In the slewing gearbox of a water cannon, a throated worm wheel sits on a fixed upright shaft. The wheel must stand level with its worm, and castings and machining leave that height uncertain by 0.4 mm either way. Design the spacer that corrects it; nominal height 1 mm.

Shaft and spacer share one axis. The shaft is 35.94 mm round and changes to a 26.94 mm square; the spacer rests on the shoulder between them. The wheel's hub above it is 58 mm across. An M16 bolt clamps the hub down with up to 45 kN, over about 290 mm² of shoulder. A bush turns 3 mm below the spacer and must not be touched.

The box is packed with grease. One is fitted per machine, 40 a year, chosen at assembly.

Since the right height is known only at assembly, the spacer is a flat blank cut from sheets of different thickness, from 0.6 to 1.4 mm, with 1 mm as the nominal size. Laser cutting makes the whole range from one outline.

The hole is a 27.3 mm square, which drops over the shaft's square with 0.18 mm a side. A round hole would have to clear the square's corners and would lose all of the narrow shoulder that carries the load.

The outside is 50 mm. That leaves 5.7 mm of metal at the hole's corners and stays inside the 58 mm hub. The spacer is flat and lies wholly above the shoulder, so the 3 mm to the turning bush remains.

The hole leaves about 276 mm² in contact, so the clamp presses with 45 kN / 276 mm² = 163 MPa, which 304 sheet bears without yielding.

CAD program (CadQuery, mm):

```python
"""Wheel shim. Picked from 0.6 to 1.4 thick, to centre the slew wheel on its worm"""

import cadquery as cq

SQUARE = 27
SHIM_T = 1

result = (
    cq.Workplane("XY")
    .circle(50 / 2)
    .rect(SQUARE + 0.3, SQUARE + 0.3)
    .extrude(SHIM_T)
)
```
